- Distributes oil between a pump, an accumulator, a tank and the six cylinders of a motion platform.
- On top: seven valve stacks to ISO 4401-03, each 46 mm wide. Six serve a cylinder each; the seventh holds the relief valve and a stop valve for lowering.
- At the sides: a G3/8 port for A and one for B at each stack, A on the left.
- At the ends: pump G1/2 at the back, accumulator G3/4 at the front, tank lines G3/4 at both.
- From below: fourteen cavities C-10-2, two for each stack, for cartridges or plugs. They join every A port to a common lowering line and every B port to a common rescue line; each line has a G3/8 connection at both ends.
- It rests on a saddle with four M8 screws at 60 x 250 mm.
- Up to 70 bar. Each valve passes 32 L/min, and all six together 190 L/min in bursts under a second.
- 120 a year.

Valves 46 mm wide stand at 50 mm pitch, so seven stations and the end ports fit in 380 mm. The block is 130 mm wide and 100 mm high. In aluminium 6061-T6 it weighs at most 13 kg; steel would weigh three times that and drill more slowly. It is milled all over and cross-drilled.

Four galleries run lengthwise, drilled from both ends: 18 mm for pressure and tank, 13 mm for lowering and rescue. Bursts reach about 12 m/s in the 18 mm bores, a loss I accept for their short time.

The holes from the valves down to the pressure and tank galleries slant by 9 degrees. Straight ones to the tank gallery would break into the pressure gallery; slanted, they leave about 5 mm of wall. Side ports lie 80 mm up, above both large galleries.

The cavities open below, where cartridges stay clear of the valves. Each ends in a 15.88 mm land for the nose seal. Ports have spot faces for flat seals.

The part in build123d (millimetres):

```python
"""Manifold. Pressure, tank, lowering and rescue galleries run its length; slanted holes bring the first two up to each station, and cavities join the others to A and B."""

import math
from collections import namedtuple
from build123d import *

Thread = namedtuple("Thread", "d pitch core stud", defaults=(0,))
Drilled = namedtuple("Drilled", "at along d depth thread tapped reamed spot", defaults=(None, 0, False, 0))
M5 = Thread(5, 0.8, 4.2)
M8 = Thread(8, 1.25, 6.8)
M16_FINE = Thread(16, 1.5, 14.5)
G38 = Thread(16.66, 1.337, 15.25, 12)
G12 = Thread(20.96, 1.814, 19, 14)
G34 = Thread(26.44, 1.814, 24.5, 16)
SPOT_FACES, SPOT_DEPTH, MOUTH_CHAMFER = {M16_FINE: 24, G38: 28, G12: 34, G34: 38}, 1, 0.3  # sealing faces of the ports, to ISO 1179-1 and ISO 9974-1
UP = (0, 0, 1)
DOWN = (0, 0, -1)
ON_BASE = (Align.CENTER, Align.CENTER, Align.MIN)
DRILL_POINT = 0.3  # height of a 118 degree point, in diameters
MANIFOLD_SIZE = (130, 380, 100)
STATION_PITCH = 50
STATION_YS = [(k - 3) * STATION_PITCH for k in range(7)]
NG6_SCREWS = ((-21.5, -15.5), (19, -16.25), (19, 16.25), (-21.5, 15.5))  # ISO 4401-03, from midway between P and T
NG6_AB, NG6_PT, NG6_HOLE = (-8.8, 8.7), 10.4, 7  # seen from above: A left, B right, P toward -y, T toward +y
WORK_PORT_Z, WORK_DUCT_D, P_GALLERY, T_GALLERY, GALLERY_D, GALLERY_SLANT = 80, 9, (-11, 58), (8, 22), 18, 9
MANIFOLD_BOLTS = (60, 250)
LOWERING_GALLERY, RESCUE_GALLERY, LOWERING_D = (-44, 18), (44, 18), 13  # a cartridge joins each A port to the first, and each B port to the second
CAVITY_THREAD, CAVITY_TAPPED, CAVITY_STEP = Thread(22.23, 1.814, 20.5, 12), 16, 24  # two-way cartridge cavity C-10-2, 7/8-14 UNF
CAVITY_SPOT, CAVITY_MOUTH, CAVITY_TAPER = 32, 23.9, 15  # its O-ring seat, to ISO 11926-1
NOSE_D, NOSE_DEPTH, NOSE_PILOT, NOSE_LEAD, NOSE_TAPER = 15.88, 33.5, 15.5, 18, 30  # its reamed land for the nose seal, with a lead-in beyond the gallery


def sin(angle):
    return math.sin(math.radians(angle))


def cos(angle):
    return math.cos(math.radians(angle))


def tan(angle):
    return math.tan(math.radians(angle))


def grid(x, y):
    return [(i * x / 2, j * y / 2) for i, j in ((-1, -1), (1, -1), (1, 1), (-1, 1))]


CAVITY = [(CAVITY_SPOT / 2, -2 * SPOT_DEPTH), (CAVITY_SPOT / 2, 0), (CAVITY_MOUTH / 2, 0), (CAVITY_THREAD.d / 2, (CAVITY_MOUTH - CAVITY_THREAD.d) / 2 / tan(CAVITY_TAPER)),
          (CAVITY_THREAD.d / 2, CAVITY_TAPPED), (CAVITY_THREAD.core / 2, CAVITY_TAPPED), (CAVITY_THREAD.core / 2, CAVITY_STEP), (NOSE_LEAD / 2, CAVITY_STEP),
          (NOSE_D / 2, CAVITY_STEP + (NOSE_LEAD - NOSE_D) / 2 / tan(NOSE_TAPER)), (NOSE_D / 2, NOSE_DEPTH)]


def port(at, along, thread, tapped, duct_d=0, duct_depth=0):
    """Its chamfered mouth lies in a spot face, on which the fitting's seal bears."""
    hole = [Drilled(at, along, thread.core, tapped + 4, thread, tapped, spot=SPOT_FACES[thread])]
    return hole + [Drilled(at, along, duct_d, duct_depth)] if duct_d else hole


MANIFOLD_W, MANIFOLD_L, MANIFOLD_H = MANIFOLD_SIZE
SIDE_PORT_X, END_PORT_Y = MANIFOLD_W / 2 - SPOT_DEPTH, MANIFOLD_L / 2 - SPOT_DEPTH
CAVITIES = [(x, y, SPOT_DEPTH) for y in STATION_YS for x, _ in (LOWERING_GALLERY, RESCUE_GALLERY)]
MANIFOLD_HOLES = [
    *[Drilled((x, y + dy, MANIFOLD_H), DOWN, M5.core, 15, M5, 11) for y in STATION_YS for x, dy in NG6_SCREWS],
    *[Drilled((x, y, MANIFOLD_H), DOWN, NG6_HOLE, MANIFOLD_H - WORK_PORT_Z) for y in STATION_YS for x in NG6_AB],
    *[hole for y in STATION_YS for s in (-1, 1) for hole in port((s * SIDE_PORT_X, y, WORK_PORT_Z), (-s, 0, 0), G38, 14, WORK_DUCT_D, round(SIDE_PORT_X - NG6_AB[1]))],
    *[Drilled(point, UP, d, depth) for point in CAVITIES for d, depth in ((NOSE_PILOT, NOSE_DEPTH + 1.5), (NG6_HOLE, WORK_PORT_Z - 3))],
    *[Drilled((x, y, 0), UP, M8.core, 20, M8, 15) for x, y in grid(*MANIFOLD_BOLTS)]]
GALLERY_HOLES = [  # drilled from both ends; the two narrow ones meet in the middle station's cavities
    *[hole for (x, z), s, thread in ((P_GALLERY, -1, G34), (P_GALLERY, 1, G12), (T_GALLERY, -1, G34), (T_GALLERY, 1, G34))
      for hole in port((x, s * END_PORT_Y, z), (0, -s, 0), thread, thread.stud + 2, GALLERY_D, END_PORT_Y + 1)],
    *[hole for x, z in (LOWERING_GALLERY, RESCUE_GALLERY) for s in (-1, 1)
      for hole in port((x, s * END_PORT_Y, z), (0, -s, 0), G38, G38.stud + 2, LOWERING_D, END_PORT_Y - 7.5)],
    *[Drilled((0, y + s * NG6_PT, MANIFOLD_H), (s * sin(GALLERY_SLANT), 0, -cos(GALLERY_SLANT)), NG6_HOLE, MANIFOLD_H - z - 2)
      for y in STATION_YS for s, z in ((-1, P_GALLERY[1]), (1, T_GALLERY[1]))]]


def outline(points, plane=Plane.XY):
    with BuildSketch(plane) as sketch:
        Polygon(*points, align=None)
    return sketch.sketch


def half_section(outside, inside=None):
    return outline(outside + (inside or [(0, outside[0][1]), (0, outside[-1][1])])[::-1], Plane.XZ)


def drill(holes):
    for hole in holes:
        r, mouth = hole.d / 2, hole.thread.d / 2 if hole.thread else hole.d / 2
        steps = [(mouth, hole.tapped), (r, hole.tapped)] if hole.thread else []
        face = [(0, -2 * SPOT_DEPTH), (hole.spot / 2, -2 * SPOT_DEPTH), (hole.spot / 2, 0), (mouth + MOUTH_CHAMFER, 0), (mouth, MOUTH_CHAMFER)]
        section = outline([*(face if hole.spot else [(0, -1), (mouth, -1)]), *steps, (r, hole.depth), (0, hole.depth + DRILL_POINT * hole.d)], Plane.XZ)
        revolve(Plane(hole.at, z_dir=hole.along).location * section, Axis(hole.at, hole.along), mode=Mode.SUBTRACT)


with BuildPart() as part:
    Box(*MANIFOLD_SIZE, align=ON_BASE)
    drill(MANIFOLD_HOLES + GALLERY_HOLES)
    for point in CAVITIES:
        revolve(Pos(point) * half_section(CAVITY), Axis(point, UP), mode=Mode.SUBTRACT)

result = part.part
```
